Inside an optical plug, light must pass between dies on a circuit card and the fibres of an MT ferrule. This part does that, both ways, for eight channels at 850 nm.

- Datum: z from the card's top face, y = 0 at the ferrule's front face, x from the middle; mm.
- Dies: tops at z 0.5, facing up, at y −2.8 and x ±0.625, ±0.875, ±1.125, ±1.375.
- Fibres: same x, axis at z 1.95, along y.
- Ferrule: 6.4 × 2.5, with two 0.7 guide bores at x ±2.3.
- A spring clip presses the ferrule on with 8 N. It passes over at z 4.0 and bears at y −8.5, where its window, 2.6 wide over z 1.85–2.45, needs something to catch on.
- Heat-conducting strips on the card leave 10.4 of width between them. The dies must be kept from dust.
- The case reaches 70 °C; 30,000 a year.

Eight light paths must line up with two guide pins, so all of them belong in one precision moulding. I choose clear PPSU, which keeps its shape well above 70 °C. One side core forms the pins and the fibre lenslets together, so mould wear cannot shift one against the other.

The block is 10 × 8.5 × 3.6, with a hollow underneath that covers the dies; its rim is glued to the card and keeps dust out. The hollow's ceiling is at z 0.9, which gives the die lenslets 0.4 of focal distance. A 45° face above them turns the beam by total reflection against air.

Each lenslet is a 0.03 high cap of a 0.23 radius sphere, 0.227 across, so neighbours at 0.25 pitch stay separate. The fibre lenslets sit 0.4 back in a recess, clear of the ferrule's face. The pins are 1.4 long. A sloped barb at the rear, 2.4 wide, lets the clip snap down and catches its window.

The part in FreeCAD (millimetres):

```python
"""QSFP lens."""

import math

import FreeCAD as App
import Part
from FreeCAD import Vector

CARD_Z, CARD_T = 2.25, 1.0  # card's underside and thickness, SFF-8661 and SFF-8432
SEAM = CARD_Z + CARD_T  # the shells meet at the card's top face
AXIS = 5.2  # height of cable and fibres
CORE_DRAFT = 2
PLAY = 0.1
LAP = 0.4
LENS_L, LENS_H, LENS_WALL, MIRROR_Y = 8.5, 3.6, 1.1, -2.8
DIE_T, FOCUS, LENSLET_R, LENSLET_SAG = 0.5, 0.4, 0.23, 0.03  # dies, on their carriers, and fibre ends lie in the lenslets' focus
BEAM = AXIS - SEAM  # height of the light path over the card
PIN_D = 0.7
PIN_L = 1.4
CATCH_W, CATCH_H, CATCH_L = 2.4, 0.8, 0.5  # the barb on a lens that the clip snaps over
Q_LENS_W = 10
Q_FERRULE, Q_FIBRES = dict(width=6.4, pins=4.6), (1.375, 1.125, 0.875, 0.625)  # the outer four of twelve fibres, each side

width = Q_LENS_W
pins = Q_FERRULE["pins"]
fibres = Q_FIBRES


def prism(points, half_width):
    """Extrude a closed (y, z) outline to both sides of the YZ plane."""
    outline = [Vector(-half_width, y, z) for y, z in points]
    face = Part.Face(Part.makePolygon(outline + outline[:1]))
    return face.extrude(Vector(2 * half_width, 0, 0))


ceiling, inset = DIE_T + FOCUS, LENSLET_R - LENSLET_SAG
low, foot = ceiling + LENS_WALL + PLAY, BEAM - LENSLET_R

block = Part.makeBox(width, LENS_L, LENS_H, Vector(-width / 2, -LENS_L, 0))

back, front = LENS_WALL - LENS_L, MIRROR_Y + LENS_WALL
half_x, half_y = width / 2 - LENS_WALL, (front - back) / 2
draft = ceiling * math.tan(math.radians(CORE_DRAFT))
# the wedge narrows along its Y axis, so it is turned upright
die_pocket = Part.makeWedge(
    -half_x, 0, -half_y, -half_y + draft, -half_x + draft,
    half_x, ceiling, half_y, half_y - draft, half_x - draft,
)
die_pocket = die_pocket.rotated(Vector(0, 0, 0), Vector(1, 0, 0), 90)
die_pocket = die_pocket.translated(Vector(0, (back + front) / 2, 0))
mirror_pocket = prism(
    [
        (LENS_WALL - LENS_L, LENS_H),
        (LENS_WALL + PLAY - LENS_L, low),
        (MIRROR_Y - BEAM + 2 * foot - low, low),
        (MIRROR_Y - BEAM + foot, foot),
        (MIRROR_Y - BEAM + LENS_H, LENS_H),
    ],
    width / 2 - LENS_WALL,
)
fibre_w = pins - PIN_D - LAP
fibre_pocket = Part.makeBox(
    fibre_w, FOCUS + 1, 2 * FOCUS, Vector(-fibre_w / 2, -FOCUS, BEAM - FOCUS)
)
block = block.cut(die_pocket).cut(mirror_pocket).cut(fibre_pocket)

lenslets = [
    Part.makeSphere(LENSLET_R, Vector(side * x, y, z))
    for x in fibres
    for side in (1, -1)
    for y, z in ((MIRROR_Y, ceiling + inset), (-FOCUS - inset, BEAM))
]
block = block.multiFuse(lenslets)

guide_pins = [
    Part.makeCylinder(PIN_D / 2, PIN_L, Vector(x, 0, BEAM), Vector(0, 1, 0))
    for x in (pins / 2, -pins / 2)
]
block = block.multiFuse(guide_pins).removeSplitter()
pin_tips = [edge for edge in block.Edges if edge.CenterOfMass.y > PIN_L - PLAY]
block = block.makeChamfer(PLAY, pin_tips)

catch = prism(
    [(-LENS_L, BEAM), (-LENS_L - CATCH_L, BEAM), (-LENS_L, BEAM + CATCH_H)],
    CATCH_W / 2,
)

result = block.fuse(catch).removeSplitter()
Part.show(result)
```
